Fixed half of a robot arm joint. It carries motor and gear, and one link is fastened round it. Datum: the seam between two links, plus toward the gear.

- Link: 82 mm bore, stops at -2, six M4 screws at -11, whose tips end 35.7 mm from the axis.
- Motor stator: 70 mm across, stack from -9.8 to -19.8, windings 5 mm beyond each end.
- Front rotor bearing: 15 x 24 x 5 mm, from -4 to +1.
- Gear: seats at +2.2, with a 54 mm centring recess and twelve M3 screws on a 62 mm circle that need 5 mm of thread.
- Rear cover: at -27.1, with a 70 mm spigot and three M3 screws on a 75.5 mm circle.
- The output bell turns from +0.5 on, with a 71.7 mm mouth.
- Rotor and stator have an air gap of 0.6 mm.
- Load: 85 N m driving, 156 N m braked.
- 60 a year.

An air gap of 0.6 mm needs bearing and stator on one axis. So the bearing pocket, the stator's shoulder and the 70.04 mm bore all open to the rear and are cut in one set-up. The rear cover centres in the same bore.

The front is closed by a 6.2 mm wall. The gear's twelve screws find their thread there, and a low 53.96 mm spigot centres the gear. A 20 mm hole lets the rotor shaft through and leaves a lip that stops the bearing.

Outside, the link slides over an 81.96 mm seat up to a collar 1.5 mm thick, which stays 1 mm clear of the turning bell. The wall round the stator is 6 mm, enough for the six radial M4 threads. Braked, each screw takes 156 / (6 x 0.041) = 634 N. Their tips end 0.7 mm short of the stator.

It is turned from 6061-T6, which carries the motor's heat out to the link, then drilled and tapped.

The part in FreeCAD (millimetres):

```python
"""Large motor housing."""

import math
import FreeCAD as App
import Part
from FreeCAD import Vector

BAND_W = 20
BAND_T = 1.1
COLLAR = 2
RADIAL_Z = 11


class Joint:
    """One size of joint. z runs along its axis from the seam toward the output."""

    skin = 94  # diameter of the links round it
    seat = 82  # where the links slide on
    radial = (50, 90, 130, 230, 270, 310)  # angles of the screws that hold a link
    top = 47  # outer face of the bell
    plate = 5  # its thickness
    nose = 70  # output bearing and gear sleeve
    ring_w = 11
    gear_w = 7.5
    gear_circle = 62
    gear_bolt = 3
    gear_bolts = 12
    pitch = 50.8  # of the teeth
    cup = 21.3  # depth of the flexspline beyond the circular spline
    stator = 70
    stack = 10
    coil = 5  # height of the end windings

    rebate = property(lambda j: j.skin - 2 * BAND_T)
    pilot = property(lambda j: round(j.pitch) + 3)
    ring_top = property(lambda j: j.top - j.plate)
    ring_low = property(lambda j: j.ring_top - j.ring_w)
    gear_top = property(lambda j: j.ring_low - j.cup)
    gear_low = property(lambda j: j.gear_top - j.gear_w)
    bulkhead = property(lambda j: j.gear_low - BULKHEAD)
    stack_top = property(lambda j: j.bulkhead - COIL_GAP - j.coil)
    stack_low = property(lambda j: j.stack_top - j.stack)
    shield = property(lambda j: j.stack_low - j.coil - COIL_GAP)
    housing_end = property(lambda j: j.shield - SHIELD_STEP)
    shield_circle = property(lambda j: min(j.stator + 7, j.seat - 6.5))


BULKHEAD = 6.2
COIL_GAP = 0.8
SHIELD_STEP = 1.5
ROTOR_BEARING = (15, 24, 5)
LARGE = Joint()
PITCH = {2.5: 0.45, 3: 0.5, 4: 0.7, 5: 0.8, 6: 1, 8: 1.25, 12: 1.75}
FLIP = App.Rotation(Vector(1, 0, 0), 180)


def polar(radius, angle, z=0):
    return Vector(radius * math.cos(math.radians(angle)), radius * math.sin(math.radians(angle)), z)


def circle_of(diameter, count, start=0, z=0):
    return [polar(diameter / 2, start + 360 * k / count, z) for k in range(count)]


def broken(profile):
    """The corners (radius, z) of a turned outline; a third number chamfers that corner."""
    corners = []
    for before, here, after in zip([profile[-1], *profile], profile, [*profile[1:], profile[0]]):
        if len(here) == 2:
            corners.append(here)
            continue
        for other in (before, after):
            part = here[2] / math.dist(here[:2], other[:2])
            corners.append(tuple(a + (b - a) * part for a, b in zip(here[:2], other)))
    return corners


def half_section(profile):
    points = [Vector(r, 0, z) for r, z in broken(profile)]
    return Part.Face(Part.makePolygon(points + points[:1]))


def turned(profile):
    part = half_section(profile).revolve(Vector(0, 0, 0), Vector(0, 0, 1), 360)
    return Part.makeSolid(part.Shells[0])


def tapped(d, depth):
    """A blind tapped hole going down from z = 0: its thread, and the tap drill's run-out."""
    core, deep = (d - PITCH[d]) / 2, depth + 2 * PITCH[d]
    return turned([(0, 0), (d / 2, 0), (d / 2, -depth), (core, -depth), (core, -deep), (0, -deep - 0.6 * core)])


def gear_bolts(j, z):
    return circle_of(j.gear_circle, j.gear_bolts, 180 / j.gear_bolts, z)


def shield_bolts(j, z):
    return circle_of(j.shield_circle, 3, 30, z)


SHIELD_THREAD = 5.5


def motor_housing_profile(j):
    seat, collar, nose, bore, pocket = j.seat / 2 - 0.02, j.rebate / 2 - 0.3, j.nose / 2 - 0.5, j.stator / 2 + 0.02, ROTOR_BEARING[1] / 2
    spigot, tail, floor = j.pilot / 2 - 0.02, min(j.seat / 2 - 0.5, j.shield_circle / 2 + 4), j.bulkhead + ROTOR_BEARING[2]
    return [(10, j.gear_low - 0.2), (spigot - 1.5, j.gear_low - 0.2), (spigot - 1.5, j.gear_low + 1), (spigot, j.gear_low + 1, 0.3), (spigot, j.gear_low), (nose, j.gear_low, 0.3), (nose, -0.5),
            (collar, -0.5, 0.3), (collar, -COLLAR, 0.3), (seat, -COLLAR), (seat, 2 - BAND_W), (tail, 1 - BAND_W - (seat - tail) / 2), (tail, j.housing_end, 0.4), (bore, j.housing_end, 0.4), (bore, j.stack_top),
            (bore - 1.12, j.stack_top), (bore - 1.12, j.bulkhead), (pocket, j.bulkhead, 0.3), (pocket, floor), (10, floor)]


j = LARGE

housing = turned(motor_housing_profile(j))

holes = []
for p in gear_bolts(j, j.bulkhead - 1):
    holes.append(Part.makeCylinder(j.gear_bolt / 2, BULKHEAD + 2, p))  # tapped through
for p in shield_bolts(j, j.housing_end):
    holes.append(tapped(3, SHIELD_THREAD + 1).transformed(App.Placement(p, FLIP).toMatrix()))
for a in j.radial:
    holes.append(Part.makeCylinder(2, (j.seat - j.stator) / 2 + 2, polar(j.seat / 2, a, -RADIAL_Z), polar(-1, a)))  # M4

result = housing.cut(holes)
Part.show(result)
```
